- The free end of a padlock's cable: threaded through zipper pulls, pushed into the lock until it clicks, pulled out by hand.
- Datum: the lock's top face, depths downward, mm.
- Zipper eye: Ø4.0, to be passed.
- Socket: Ø3.9, floor at 6.1.
- Catch: a hardened hook 1.5 wide, sprung in from one side to 1.1 from the axis. Its holding face looks down at 3.6; its point is 0.4 thick, then slopes back at 45°. It needs about 0.5 of spare depth to snap in, and must be pushed aside by the arriving end.
- Cable: 2 mm steel rope in a 2.6 jacket, stripped at the end.
- Pull: 150 N, taken on one side only.
- Rain, and rubbing on zippers. 300,000 a year.

For a slim round part at this volume I choose cold heading, in bolt steel 23MnB4. Only the neck is turned. Nickel plating follows, then swaging onto the rope.

The shank is 3.7 mm, which passes the eye with 0.3 mm to spare. Its pointed end pushes the hook aside. A square shoulder sits 4.1 mm deep when the tip is home, 0.5 mm below the hook's face.

The neck is 2.2 mm thick, which gives the hook 0.75 mm of shoulder. Because the pull acts on one side, the neck also bends: 150 ÷ 3.8 + 150 × 1.53 ÷ 1.05 = 258 MPa, which the steel carries unhardened. A cone above the neck leads the shank back through the socket.

The upper end stands 5.7 mm out of the lock for the fingers. It has a 5 mm deep hole for the bare rope, closed by six flats, 3.3 mm across. The grip of that swage has to be pull-tested.

CAD program (OpenSCAD, mm):

```openscad
// Cable tip. The point, square shoulder and neck that the hook works on, and the cone above them.
//
// Origin at the mouth of the rope's hole, 5.7 above the lock's top face, with z up.
// END_TOP, SHOULDER_Z and TIP_FOOT are heights above the lock's base, which lies 39.5 below its top face.

$fn = 96;

END_TOP = 45.2;
END_D = 3.7;
CRIMP_AF = 3.3;
TIP_CRIMP = 5;
CUP_D = 2.2;  // the hole that takes the bare 2 mm rope
SWAGED_D = 1.8;  // hole and rope once swaged
SHOULDER_Z = 35.4;
NECK_D = 2.2;
NECK_L = 1.2;
NECK_CONE = 1.1;
BARB_L = 0.6;
CONE_L = 1.4;
CONE_D = 1.7;
HEADED_R = 0.3;
TIP_FOOT = SHOULDER_Z - BARB_L - CONE_L;

eps = 0.01;

// Arc that rounds the outer corner b on the counterclockwise path a, b, c.
function rounded(a, b, c, radius, steps = 24) =
    let (
        from = atan2(b.y - a.y, b.x - a.x),
        turn = atan2(c.y - b.y, c.x - b.x) - from,
        setback = radius * tan(turn / 2),
        centre = b - setback * [cos(from), sin(from)] + radius * [-sin(from), cos(from)]
    )
    [for (i = [0 : steps])
        let (angle = from - 90 + turn * i / steps)
        centre + radius * [cos(angle), sin(angle)]];

// A headed blank with a hole for the rope; swaging presses six flats on it and shuts the hole.
module cable_end(section, length, swaged) {
    last = len(section) - 1;
    difference() {
        rotate_extrude()
            polygon([
                section[0],
                each rounded(section[0], section[1], section[2], HEADED_R),
                for (i = [2 : last]) section[i],
                each rounded(section[last], [END_D / 2, 0], [0, 0], HEADED_R),
                [0, 0]
            ]);

        translate([0, 0, -length])
            cylinder(d = swaged ? SWAGED_D : CUP_D, h = length + eps);

        if (swaged)
            translate([0, 0, -length])
                linear_extrude(length + eps)
                    difference() {
                        circle(r = END_D);
                        circle(d = CRIMP_AF / cos(30), $fn = 6);
                    }
    }
}

swaged = true;

r = END_D / 2;
catch = SHOULDER_Z - END_TOP;
foot = TIP_FOOT - END_TOP;

cable_end([[0, foot], [CONE_D / 2, foot], [r, catch - BARB_L], [r, catch], [NECK_D / 2, catch],
           [NECK_D / 2, catch + NECK_L], [r, catch + NECK_L + NECK_CONE]], TIP_CRIMP, swaged);
```
